- When a 0.8 kg drone flies nose first into a wall or kerb, the edge of its floor plate can chip. This part shields that edge.
- The plate is 2 mm thick. From the frame centre, y aft, its nose runs from (0, -78.2) out to (±12.8, -82.8) and back to (±19, -66.5), corners that are then rounded to radii of 18, 3.5 and 1.5 mm.
- Two M3 screws go up through the plate at (±15.5, -59) into posts; they can pass through this part as well, and allow 2 mm for it.
- Two M2 screw heads, 3.8 mm across and 2 mm high, hang below the plate at (±12.1, -66.5) and need a key.
- A belly skid starts at y = -59.5 within 11.3 mm of the centre line, and at y = -54.2 outside that.
- Yearly need: 20,000.

The plate's edge needs a soft layer in front of it and something to hold that layer there. A flat TPU shoe under the nose does both. It is moulded in one piece, 2 mm thick, which is what the screws allow and enough to sink the M2 heads flush in 4.2 mm holes.

Along the front and sides, back to y = -66.8, a rim rises 1 mm and covers the lower half of the plate's edge. It is over 1 mm thick and follows the plate's shape with 0.1 mm of play. The rim stands ahead of the plate's edge and bears on it, so a blow doesn't reach the two screws alone.

Behind the rim the shoe runs back on each side to the M3 screws, with a V-shaped opening between. The lower edges are chamfered by 0.4 mm. The price of this fixing is that the post screws clamp through soft material, so they must be tightened lightly.

The part in CadQuery (millimetres):

```python
"""Front bumper."""

import cadquery as cq

M3_CLEAR = 3.2
M2_HEAD_WAY = 4.2
PLAY = 0.1
NOSE_POST = (15.5, -59)
PLATE_NOSE = [(0, -78.2, 18), (12.8, -82.8, 3.5), (19, -66.5, 1.5), (16.4, -63.8, 1.7)]
PLATE_TAIL = [(14.3, 67.5, 3), (19.8, 72.5, 2), (13.6, 88, 4)]
MIDDLE_PLATE = [*PLATE_NOSE, (20.4, -59.5, 3), (15, -54, 3), (15, -49, 3), (18.4, -45.5, 3), (19.8, -37, 8), (25.6, -28, 4), (20.4, -17.5, 15), (18.4, -3, 70),
                (21.6, 18, 15), (25.6, 28, 4), (20.2, 35.5, 6), (18.4, 46, 3), (14.5, 49.5, 3), *PLATE_TAIL]
CAMERA_W = 19  # 19 mm micro camera with M2 side screws
CHEEK_T = 4
FLANGE_T = 0.6
CHEEK_X = CAMERA_W / 2 + FLANGE_T
CHEEK_BOLT = (CHEEK_X + CHEEK_T / 2, -66.5)  # M2, up through the floor plate into a cheek, the upright plate at each side of the camera
BUMPER_T, BUMPER_RIM = 2, 1
FRONT_BUMPER = [(0, -79.6, 18), (13.6, -84.4, 5), (21.4, -66, 1.8), (17.6, -64, 0.6), (20.8, -59.5, 3), (15.6, -54.8, 2.5), (11.6, -56.5, 2), (11.6, -59.8, 0.6), (8.6, -59.8, 1), (2.4, -73, 1.5)]
FRONT_RIM_END = -66.8


def both(*points):
    """Each point and its mirror image on the right side."""
    return [(side * x, y) for x, y in points for side in (1, -1)]


def across_y(half):
    """The corners of an outline that is symmetric about the y axis, from its +x half."""
    return [*half, *[(-x, y, r) for x, y, r in reversed(half) if x]]


def outline(corners):
    """A closed wire from corners (x, y, radius)."""
    points = [cq.Vector(x, y, 0) for x, y, _ in corners]
    face = cq.Face.makeFromWires(cq.Wire.makePolygon(points, close=True))
    for point, (_, _, radius) in zip(points, corners):
        vertex = min(face.Vertices(), key=lambda v: (v.Center() - point).Length)
        face = face.fillet2D(radius, [vertex])
    return face.outerWire()


def bumper(corners, post, rim_end):
    """A flat shoe under one end of the middle plate, with a rim round the plate's edge."""
    plate = (
        cq.Workplane("XY")
        .add(outline(across_y(MIDDLE_PLATE)))
        .toPending()
        .offset2D(PLAY)
        .extrude(BUMPER_RIM)
        .translate((0, 0, BUMPER_T))
    )
    open_end = cq.Workplane("XY", origin=(0, 0, BUMPER_T)).rect(60, 2 * abs(rim_end)).extrude(BUMPER_RIM)
    return (
        cq.Workplane("XY")
        .add(outline(across_y(corners)))
        .toPending()
        .extrude(BUMPER_T + BUMPER_RIM)
        .faces("<Z")
        .edges()
        .chamfer(0.4)
        .cut(plate.union(open_end))
        .copyWorkplane(cq.Workplane("XY", origin=(0, 0, BUMPER_T + BUMPER_RIM)))
        .pushPoints(both(post))
        .hole(M3_CLEAR)
    )


result = (
    bumper(FRONT_BUMPER, NOSE_POST, FRONT_RIM_END)
    .copyWorkplane(cq.Workplane("XY", origin=(0, 0, BUMPER_T + BUMPER_RIM)))
    .pushPoints(both(CHEEK_BOLT))
    .hole(M2_HEAD_WAY)
)
```
